- Joins a robot's elbow to its forearm.
- Datum: elbow axis, along y; x to the arm's outer side, z up the hanging arm.
- Elbow servo in the upper arm: horn and idler faces at y = ±20.5, 19.2 across, four M2.5 threads on a 14 mm circle.
- The upper arm's end lies within y = ±19.6 and 16.5 mm of the axis, and is 31 wide above. Over the cheeks the arm widens to y = ±26, above a step that, with the arm straight, rounds the axis at 14.2 mm and runs off along tangents: toward -x rising by 10 degrees, toward +x falling to x = 15.5, z = 0.6. It leans toward -x by up to 100 degrees.
- Forearm sleeve: meets at z = -35, outline x = -16.5 to 25.5, y = ±21; pilot holes for 2.2 mm tapping screws at (-10.8, ±14) and (13, ±16.8).
- Compact servo inside the sleeve, shaft downward on the z axis: top at z = -32, case 32 x 19 (from x = -9 to 23) with lugs 27.6 wide, M2 threads in its top at (7, ±11.5). Its lead, with a 10 x 4 plug, comes from the upper arm.
- 0.37 N m at the elbow. 40 a year.

With the arm stretched forward, the 0.37 N m acts across the fork as a pull of 0.37 / 0.046 = 8 N in one cheek. That is small enough to let the layers run across the cheeks. I can then print the piece in PETG standing on the face that meets the forearm, which comes out flat.

The cheeks are 6 mm thick, from y = 20 to 26, and are cut open toward the inner side so that the upper arm can lean in by 100 degrees. A round room of 17.2 mm clears its end by 0.7. Ramps lead horn and idler into their seats, and countersunk screws carry the torque without play.

Toward the forearm the body narrows to the sleeve's outline. The compact servo enters 3 mm deep, which locates it, and two M2 screws hold it through a 4 mm floor. Above that floor a hollow leaves room for the hand's lead, and a way beside the servo passes its plug.

CAD program (FreeCAD, mm):

```python
"""Elbow fork."""

import math

import FreeCAD as App
import Part
from FreeCAD import Vector

SIDES = (1, -1)
X = Vector(1, 0, 0)
Y = Vector(0, 1, 0)
Z = Vector(0, 0, 1)
FAR = 150  # the length of a cut that runs right out of its piece
AXES = {
    "waist": (-45, 45, 45), "neck yaw": (-70, 70, 90), "neck pitch": (-20, 25, 60), "neck roll": (-20, 20, 60),
    "shoulder pitch": (-45, 150, 90), "shoulder roll": (0, 100, 90), "elbow": (0, 100, 120),
    "forearm roll": (-90, 90, 150), "wrist": (-60, 60, 150), "gripper": (0, 60, 150),
}
SERVO_HEIGHT = 35
SERVO_FACE = SERVO_HEIGHT / 2
HORN_D = 19.2
HORN_CIRCLE = 14
HORN_FACE = SERVO_FACE + 3
HORN_FLOOR, HORN_PLAY = 4.5, 0.3  # plastic from the horn to the top of its screws, and the play of the seat that pilots on it
MINI_NOSE = 9
MINI_TAIL = 23
MINI_WIDTH = 19
MINI_LUGS = (4.5, 22, 27.6)  # from, to, width
MINI_HOLES = [(x, y) for x in (7, 19.5) for y in (-11.5, 11.5)]
MINI_SOCKET = -1.5  # a bus socket lies in each flank, this far along
PLAY = 0.2  # round a servo in its pocket
PLUG_WAY = 10.6  # passes a bus plug, which is 10 x 4
LEAD_IN = 0.6  # at the mouth of a pocket
CLEAR = {2: 2.4, 2.2: 2.6, 2.5: 2.9, 2.9: 3.4, 3: 3.4, 4: 4.5}
SUNK_HEAD_D, SUNK_HEAD_H = 4.5, 1.25  # ISO 10642 M2
HORN_HEAD_D, HORN_HEAD_H, HORN_HOLE = 4.7, 1.1, 2.7  # ISO 7046 M2.5
WELL_FLOOR = 4
FORK_IN, FORK_OUT = 20, 26
CHEEK_R = 13.5
ARM_R = 15.5
ELBOW_KNEE, ELBOW_SEAM, ROLL_SEAM = -15, -35, -81  # below the elbow
ELBOW_OUTLINE = [(22, ELBOW_KNEE + 2), (25.5, -28), (25.5, ELBOW_SEAM), (-16.5, ELBOW_SEAM), (-16.5, -26), (-CHEEK_R, -18)]
ELBOW_ROOM_R = 17.2
FOREARM_ROWS = [(ELBOW_SEAM, -16.5, 25.5, 42, 7), (-58, -18, 20.5, 41, 10), (ROLL_SEAM + 0.2, -19.5, 18.5, 39.6, 17)]  # height, inner and outer side, depth, corner radius
FACET_AT, FACET_TURN, FACET_LEAN = (22.1, 18.6, ELBOW_SEAM), 50, 10.8  # the bevel along both outer edges of the forearm: a point of it, and its angles
ROLL_SERVO_TOP, ELBOW_FLOOR = -32, 4
FOREARM_SCREWS = [(x, hand * y) for hand in SIDES for x, y in ((-10.8, 14), (13, 16.8))]


def pos(x, y, z):
    return App.Placement(Vector(x, y, z), App.Rotation())


def rot(axis, angle):
    return App.Placement(Vector(0, 0, 0), App.Rotation(axis, angle))


def within(place, sites):
    return [place * s for s in sites]


def on_face(points, z):
    return [pos(x, y, z) for x, y in points]


def horn_sites(circle, z):
    return [rot(Z, 90 * k) * pos(circle / 2, 0, z) for k in range(4)]


def block(xs, ys, zs):
    """A box between two values each of x, y and z."""
    (x0, x1), (y0, y1), (z0, z1) = xs, ys, zs
    return Part.makeBox(x1 - x0, y1 - y0, z1 - z0, Vector(x0, y0, z0))


def about(half):
    return -half, half


def rod(sites, d, start, end):
    """A cylinder along each site's axis."""
    cylinder = Part.makeCylinder(d / 2, end - start, Vector(0, 0, start))
    return [cylinder.transformed(s.toMatrix()) for s in sites]


def cone(sites, d_low, d_high, low, high):
    sink = Part.makeCone(d_low / 2, d_high / 2, high - low, Vector(0, 0, low))
    return [sink.transformed(s.toMatrix()) for s in sites]


def screw_holes(sites, size, grip, well, out=FAR):
    """Clearance holes under screw heads that bear at the sites, and wells for the heads."""
    return rod(sites, CLEAR[size], -grip, 0.1) + rod(sites, well, 0, out)


def sunk_holes(sites, grip):
    """Holes for M2 countersunk screws whose tops lie at the sites."""
    return rod(sites, CLEAR[2], -grip, 0) + cone(sites, 2, SUNK_HEAD_D, -SUNK_HEAD_H, 0)


def horn_holes(sites, out):
    """Holes for a large horn's screws, whose countersunk heads centre in the plastic and carry the torque without play."""
    return (rod(sites, HORN_HOLE, -HORN_FLOOR, 0)
            + cone(sites, 2.5, HORN_HEAD_D, -HORN_HEAD_H, 0)
            + rod(sites, HORN_HEAD_D + 0.1, 0, out))


def ring(corners, z):
    """A closed wire across z, with lines between its corners: round (x, y, radius, first angle, last angle) or sharp (x, y)."""
    pieces = []
    for x, y, *bend in corners:
        at = Vector(x, y, z)
        if bend:
            radius, first, last = bend
            arc = Part.makeCircle(radius, at, Z, first, last)
            pieces.append(([arc], arc.valueAt(arc.FirstParameter), arc.valueAt(arc.LastParameter)))
        else:
            pieces.append(([], at, at))
    edges = []
    for k, (arcs, start, _) in enumerate(pieces):
        edges.append(Part.makeLine(pieces[k - 1][2], start))
        edges += arcs
    return Part.Wire(edges)


def rounded_section(z, inner, outer, depth, corner):
    """A rounded rectangle across z: height, the two sides in x, depth, corner radius."""
    low, high, side = inner + corner, outer - corner, depth / 2 - corner
    return ring([
        (high, side, corner, 0, 90), (low, side, corner, 90, 180),
        (low, -side, corner, 180, 270), (high, -side, corner, 270, 360),
    ], z)


HORN_SCREWS = horn_sites(HORN_CIRCLE, HORN_FLOOR)
FLIP = rot(X, 180)
FORK_SCREWS = [turn * pos(0, 0, HORN_FACE) * s for turn in (App.Placement(), FLIP) for s in HORN_SCREWS]
TWIST_CASE_SCREWS = on_face(MINI_HOLES[:2], ROLL_SERVO_TOP + ELBOW_FLOOR)
SLEEVE_SCREWS = on_face(FOREARM_SCREWS, ELBOW_SEAM + WELL_FLOOR)


def mini_outline(play, z):
    """The outline of a mini servo with its lugs, widened by the play."""
    lugs_from, lugs_to, lugs_width = MINI_LUGS
    r = 2 + play
    nose, tail, flank = -MINI_NOSE + 2, MINI_TAIL - 2, MINI_WIDTH / 2 - 2
    low, high, side = lugs_from + 2, lugs_to - 2, lugs_width / 2 - 2
    meet = math.degrees(math.acos((lugs_to + play - tail) / r))  # where the lugs run into the round of the tail
    return ring([
        (tail, flank, r, 0, meet),
        (high, side, r, 0, 90),
        (low, side, r, 90, 180),
        (lugs_from - play, flank + r),
        (nose, flank, r, 90, 180),
        (nose, -flank, r, 180, 270),
        (lugs_from - play, -flank - r),
        (low, -side, r, 180, 270),
        (high, -side, r, 270, 360),
        (tail, -flank, r, 360 - meet, 360),
    ], z)


def horn_seats(place):
    """The seats and screw holes of a fork that slides over both horns of a servo; the place's x points into the fork."""
    r, far = (HORN_D + HORN_PLAY) / 2, CHEEK_R + 1
    # ramps lead the horns from the open end up to their seats
    ramp = [(0, -HORN_FACE), (r, -HORN_FACE), (far, -HORN_FACE - 1), (far, HORN_FACE + 1), (r, HORN_FACE), (0, HORN_FACE)]
    profile = Part.Face(Part.makePolygon([Vector(x, 0, z) for x, z in ramp + ramp[:1]]))
    seats = profile.revolve(Vector(0, 0, 0), Z, 360)
    seats = seats.common(block((-far, 0), about(r), about(FORK_OUT)))
    seats = seats.fuse(rod([App.Placement()], 2 * r, *about(HORN_FACE))[0]).removeSplitter()
    return [seats.transformed(place.toMatrix())] + horn_holes(within(place, FORK_SCREWS), FORK_OUT)


def forearm_facets():
    """The bevels that run from the elbow down the forearm."""
    x, y, z = FACET_AT
    bevel = block((0, 10), about(20), about(FAR / 2))
    places = [pos(x, side * y, z) * rot(Z, side * FACET_TURN) * rot(Y, FACET_LEAN) for side in SIDES]
    return [bevel.transformed(p.toMatrix()) for p in places]


_, inner, outer, _, _ = FOREARM_ROWS[0]
swing = AXES["elbow"][1]

# the cheek's round runs into the outline of the elbow
outline = [Vector(x, -FORK_OUT, z) for x, z in ELBOW_OUTLINE + [(-CHEEK_R, 0)]]
start = Vector(0.9 * CHEEK_R, 0, 0.435 * CHEEK_R)
along = Vector(ELBOW_OUTLINE[0][0], 0, ELBOW_OUTLINE[0][1]) - start
along.normalize()
reach = start.dot(along)
leave = start + along * (math.sqrt(reach ** 2 - start.dot(start) + CHEEK_R ** 2) - reach)
leave.y = -FORK_OUT
cheek = Part.Arc(outline[-1], Vector(0, -FORK_OUT, CHEEK_R), leave).toShape()
points = [leave] + outline
sides = [Part.makeLine(a, b) for a, b in zip(points, points[1:])]
fork = Part.Face(Part.Wire(sides + [cheek])).extrude(Vector(0, 2 * FORK_OUT, 0))

rows = [(z, inner - 3, outer + 3, 2 * FORK_OUT, 10) for z in (CHEEK_R + 1, ELBOW_KNEE)] + FOREARM_ROWS[:1]
fork = fork.common(Part.makeLoft([rounded_section(*row) for row in rows], True, True)).removeSplitter()

cuts = forearm_facets()

# the room in which the upper arm swings
room = Part.makeCylinder(ELBOW_ROOM_R, 2 * FORK_IN, Vector(0, -FORK_IN, 0), Y)
arm = block(about(ARM_R + 0.7), about(FORK_IN), (0, 40))
for angle in (0, swing):
    room = room.fuse(arm.transformed(rot(-Y, angle).toMatrix()))
cuts.append(room.removeSplitter())

floor = ROLL_SERVO_TOP + ELBOW_FLOOR
cuts.append(Part.Face(rounded_section(floor, -12, 17, 32, 6)).extrude(Vector(0, 0, -floor)))
cuts.append(Part.Face(mini_outline(PLAY, ROLL_SERVO_TOP)).extrude(Vector(0, 0, -10)))
# chamfer at the mouth of the pocket
cuts.append(Part.makeLoft([mini_outline(PLAY + more, ELBOW_SEAM + LEAD_IN - more) for more in (0, LEAD_IN)], True, True))
cuts.append(block([MINI_SOCKET + x for x in about(PLUG_WAY / 2)], (-16, -MINI_WIDTH / 2), (ELBOW_SEAM, 0)))  # way for the lead and its plug
cuts += sunk_holes(TWIST_CASE_SCREWS, ELBOW_FLOOR)
cuts += screw_holes(SLEEVE_SCREWS, 2.2, WELL_FLOOR, 4.8)
cuts += horn_seats(App.Placement(Vector(0, 0, 0), App.Rotation(-Z, X, -Y, "ZXY")))

for tool in cuts:
    fork = fork.cut(tool)

result = fork.removeSplitter()
Part.show(result)
```
